The carer often works behind the patient, so each holding arm of a transfer robot needs its own controls. This part covers the right arm's link and carries them.

- Datum: the link's flat outer face, 72 mm high, midway between two M4 threads 60 mm apart, one above the other.
- Two 3.5 mm leads come out of the face 27 mm forward of the datum.
- Keypad: a membrane 42 × 48 mm, stuck on, facing up. Its lead needs an 8 mm hole.
- Stop button: 16 mm thread, 27 mm head, 16.5 mm high, 33 mm deep behind its panel. It faces the rear, and must be easy to hit but guarded from brushing sleeves.
- Reach from the link: 90 mm at most, for doorways.
- Load: a 100 N push on the button.
- Smooth and wipeable; 20 a year.

The controls face two ways and their leads have to turn inside, so this is a hollow, sculpted shell. At 20 a year I sinter it in PA12, with 3 mm walls, then fill and paint it.

A round boss, 96 mm wide and 14 mm deep, covers both threads and the leads' exit. Two screws sit in wells in it. A box 56 × 36 mm stands out from the boss to 78 mm from the link, inside the limit of 90 mm. Its top takes the keypad, and an 8 mm hole lets the lead through.

The stop button sits in a niche in the box's rear face, 39 × 29 mm and 12 mm deep. Its head stands 4.5 mm proud: a palm finds it, while the rim keeps sleeves off. A push of 100 N, 53 mm out, makes 5.3 N m, which the wide boss spreads on the link.

A rounded lobe rises above the link. A 12 mm hole in its hidden side lets the loose powder out. A 12 mm plug of PA12, glued in flush before the shell is filled and painted, then shuts it, as the lobe is open to the boss inside.

The shell is wiped down wet, and the boss overhangs the link by 12 mm above and below. With an open back, a gap 54 mm wide and 9 mm high below the link would let the water in to the leads and the stop button's contacts. So the boss has a 3 mm back wall there, flush with its rim, which laps 3 mm onto the link's face. Between the two laps the back stays open, 66 mm high, for the leads and the button's nut.

CAD program (CadQuery, mm):

```python
"""Right link cover. x points forward, y to the left and z up; the brief's datum lies at x = -108, y = -294, z = 78."""

import math
import cadquery as cq

WALL = 3  # of all covers
GROOVE_W, GROOVE_DEPTH = 1, 0.8  # a fine seam within one cover
A3_Y = 262
STOP_HOLE = 16.2
BOSS_U, BOSS_W, BOSS_D, BOSS_Y, BOSS_SEAM_Y = -108, 78, 96, 308, 296
LOBE, LOBE_Y = [(-153, 115, 5), (-97, 115, 5), (-97, 184, 16), (-153, 194, 8)], (268, 302)
PENDANT, PENDANT_Y = [(-142, 62, 6), (-86, 62, 6), (-86, 98, 6), (-142, 98, 6)], 372
REAR_STOP_Y, REAR_STOP_NICHE, REAR_STOP_DEPTH, PENDANT_LEAD_Y = 347, (39, 29), 12, 324  # a stop button faces the carer from each side keypad
PENDANT_NOTCH, PENDANT_NOTCH_DEPTH = [(-124, 55, 1), (-104, 55, 1), (-104, 74, 2), (-124, 74, 2)], 1.5
PENDANT_FOOT, PENDANT_FOOT_Y = [(-139, 56, 4), (-89, 56, 4), (-89, 80, 4), (-139, 80, 4)], 328
CLEAR = {3: 3.4, 4: 4.5, 5: 5.5, 6: 6.6, 8: 9, 12: 13}
POST_D = 14
WELL_D = 8.5
LINK_R = 32
LINK_H = 72
BOSS_SCREW_W = 30


def sin(degrees):
    return math.sin(math.radians(degrees))


def cos(degrees):
    return math.cos(math.radians(degrees))


def outline(corners, y, inset=0):
    """The wire through convex corners (x, z, radius) at y, drawn in by inset."""
    count = len(corners)
    points = [cq.Vector(u, y, v) for u, v, _ in corners]
    ways = [(points[(k + 1) % count] - points[k]).normalized() for k in range(count)]
    turns = [ways[k - 1].getAngle(ways[k]) for k in range(count)]
    points = [p + (ways[k] - ways[k - 1]) * (inset / math.sin(turns[k])) for k, p in enumerate(points)]
    legs = [max(c[2] - inset, 0.8) * math.tan(t / 2) for c, t in zip(corners, turns)]
    edges = []
    for k, p in enumerate(points):
        after = (k + 1) % count
        edges.append(cq.Edge.makeTangentArc(p - ways[k - 1] * legs[k], ways[k - 1], p + ways[k] * legs[k]))
        edges.append(cq.Edge.makeLine(p + ways[k] * legs[k], points[after] - ways[k] * legs[after]))
    return cq.Wire.assembleEdges(edges)


def pillow(corners, start, end, ends, wall=0):
    """An outline with rounded edges, lofted along y. ends: the edge radius at each end, or 0 for an open one.
    With wall it is the room inside, which runs past an open end."""
    r0, r1 = (max(r - wall, 1) if r else 0 for r in ends)
    first = start + (wall if r0 else -wall / 3)
    last = end - (wall if r1 else -wall / 3)

    def section(y, more=0):
        return outline(corners, y, wall + more)

    runs = [[section(first + r0 + (last - r1 - first - r0) * k / 2) for k in range(3)]]
    if r0:
        runs = [[section(first + r0 * (1 - sin(a)), r0 * (1 - cos(a))) for a in (90, 67.5, 45, 22.5)] + runs[0][:1], *runs]
    if r1:
        runs.append(runs[-1][-1:] + [section(last - r1 * (1 - sin(a)), r1 * (1 - cos(a))) for a in (22.5, 45, 67.5, 90)])
    sides = [f for run in runs for f in cq.Solid.makeLoft(run).Faces() if f.geomType() != "PLANE"]
    caps = [cq.Face.makeFromWires(runs[0][0]), cq.Face.makeFromWires(runs[-1][-1])]
    return cq.Solid.makeSolid(cq.Shell.makeShell(sides + caps)).fix()


def slab(x=(-2000, 2000), y=(-2000, 2000), z=(-2000, 2000)):
    return cq.Workplane(origin=(x[0], y[0], z[0])).box(x[1] - x[0], y[1] - y[0], z[1] - z[0], centered=False)


def rods(points, d, y, length):
    """Cylinders at points (x, z) that run outward from y."""
    return cq.Workplane("XZ", origin=(0, y, 0)).pushPoints(points).circle(d / 2).extrude(length)


PENDANT_U, PENDANT_W = (PENDANT[0][0] + PENDANT[1][0]) / 2, (PENDANT[0][1] + PENDANT[2][1]) / 2
REAR_STOP_X = PENDANT[0][0] + REAR_STOP_DEPTH
BOSS_POINTS = [(BOSS_U, BOSS_W + k * BOSS_SCREW_W) for k in (-1, 1)]


def boss_body(wall=0):
    width, height = REAR_STOP_NICHE
    niche = (
        cq.Workplane(origin=(-200, -REAR_STOP_Y, PENDANT_W))
        .box(200 + REAR_STOP_X + wall, width + 2.4 * wall, height + 2.4 * wall, centered=(False, True, True))
        .edges("|X")
        .fillet(12 + 1.2 * wall)
    )
    body = (
        cq.Workplane("XZ", origin=(BOSS_U, -BOSS_Y + wall, BOSS_W))
        .circle(BOSS_D / 2 - wall)
        .extrude(-30)
        .faces("<Y")
        .edges()
        .fillet(7 - wall)
        .union(pillow(PENDANT, -PENDANT_Y, -A3_Y, (5, 0), wall))
        .cut(niche)
        .union(pillow(PENDANT_FOOT, -PENDANT_FOOT_Y, -A3_Y - WALL, (4, 0), wall))
        .intersect(slab(y=(-500, -A3_Y - LINK_R + bool(wall))))
    )
    if wall:  # a back wall shuts the boss over and under the link, and laps onto the link's face
        for z in ((0, BOSS_W - LINK_H / 2 + wall), (BOSS_W + LINK_H / 2 - wall, 200)):
            body = body.cut(slab(y=(-A3_Y - LINK_R - wall, 0), z=z))
    return body.union(pillow(LOBE, -LOBE_Y[1], -LOBE_Y[0], (8, 5), wall))


def make_right_link_cover():
    seat_y = -(A3_Y + LINK_R + WALL)  # where the screws' heads bear
    posts = rods(BOSS_POINTS, POST_D, seat_y + WALL, WALL + 10)
    cover = boss_body().cut(boss_body(WALL).cut(posts))

    lead = cq.Workplane(origin=(PENDANT_U, -PENDANT_LEAD_Y, PENDANT[2][1])).circle(8 / 2).extrude(-WALL - 1)
    stop = cq.Workplane("YZ", origin=(REAR_STOP_X, -REAR_STOP_Y, PENDANT_W)).circle(STOP_HOLE / 2).extrude(WALL + 1)
    cover = cover.cut(lead).cut(stop)

    groove = slab(y=(-BOSS_SEAM_Y - GROOVE_W, -BOSS_SEAM_Y)).cut(boss_body(GROOVE_DEPTH))
    cover = cover.cut(groove)

    notch = cq.Solid.extrudeLinear(
        outline(PENDANT_NOTCH, PENDANT_NOTCH_DEPTH - PENDANT_Y), [], cq.Vector(0, -PENDANT_NOTCH_DEPTH - 1, 0)
    )
    cover = cover.cut(notch)

    powder_hole = rods([((LOBE[0][0] + LOBE[1][0]) / 2, 155)], 12, -LOBE_Y[0], WALL + 1)
    cover = cover.cut(powder_hole)  # lets the powder out; a plug is then glued in flush

    cover = cover.cut(rods(BOSS_POINTS, CLEAR[4], seat_y + WALL + 1, WALL + 1))
    return cover.cut(rods(BOSS_POINTS, WELL_D, seat_y, 70))


result = make_right_link_cover()
```
